When a scissor lift is fully down, its platform should settle on a rubber buffer. This part carries the buffer.

It stands on a steel cross tube, 40 mm wide fore and aft, whose top is the datum, and is joined to it for good. Its middle lies 3 mm ahead of the tube's. The lowered platform's underside is 296 mm above. The buffer is 20 mm high, squeezed by 2 mm, with an M8 stud 40 mm long and a 4 mm lock nut. It must adjust by 10 mm up or down. Its thread is in a plastic insert pushed into the top of this part, with a head 2 mm thick. The load is 1.2 kN down, jolts included, with 200 N sideways. The lift's arms pass 103 mm either side of the middle. One per robot, in damp air.

The height follows from the stack. Of the 296 mm, the squeezed buffer takes 18, the lock nut 4, the insert's head 2 and the downward adjustment 10. That leaves 262 mm.

The buffer's stud reaches deep below the top, so the post has to be hollow. A 50 × 25 × 2 mm tube in S235 takes a stock insert and welds to the cross tube. Its 25 mm side lies fore and aft, which leaves room for a weld on the 40 mm tube in front and behind: 4.5 mm in front, where the weld runs onto the tube's rounded corner, and 10.5 mm behind.

The 1.2 kN is only about 4 MPa on the section. The sideways 200 N governs: it acts on the buffer's top, 296 mm up, and makes 59 N m. About the weaker axis that is 26 MPa.

There are no holes and no machining. The post is sawn square at both ends, welded, and coated with its frame before the insert goes in.

CAD program (CadQuery, mm):

```python
"""Rest post. The lowered platform sits on its buffer, which takes jolts and extra weight off the actuator."""

import cadquery as cq

deck_z = 255
cover_t = 1.5
tube_wall = 2
tube_r = 4
frame_top = deck_z - cover_t
arm_w = 25
arm_h = 50
stage = 111
plug_head = 2
wheel_d = 66
track_t = 4
pivot_h = wheel_d / 2 + track_t
pivot_z = frame_top + pivot_h
buffer_h = 20
buffer_squeeze = 2
buffer_adjust = 10
buffer_nut_h = 4
beam_under = pivot_z + 2 * stage + pivot_h


def box_section(w, h, length, r=tube_r):
    outer = cq.Workplane("XY").rect(w, h).extrude(length).edges("|Z").fillet(r)
    inner = (
        cq.Workplane("XY")
        .rect(w - 2 * tube_wall, h - 2 * tube_wall)
        .extrude(length)
        .edges("|Z")
        .fillet(r - tube_wall)
    )
    return outer.cut(inner)


buffer_z = beam_under + buffer_squeeze - buffer_h
rest_top = buffer_z - buffer_adjust - buffer_nut_h - plug_head

result = box_section(arm_h, arm_w, rest_top - frame_top)
```
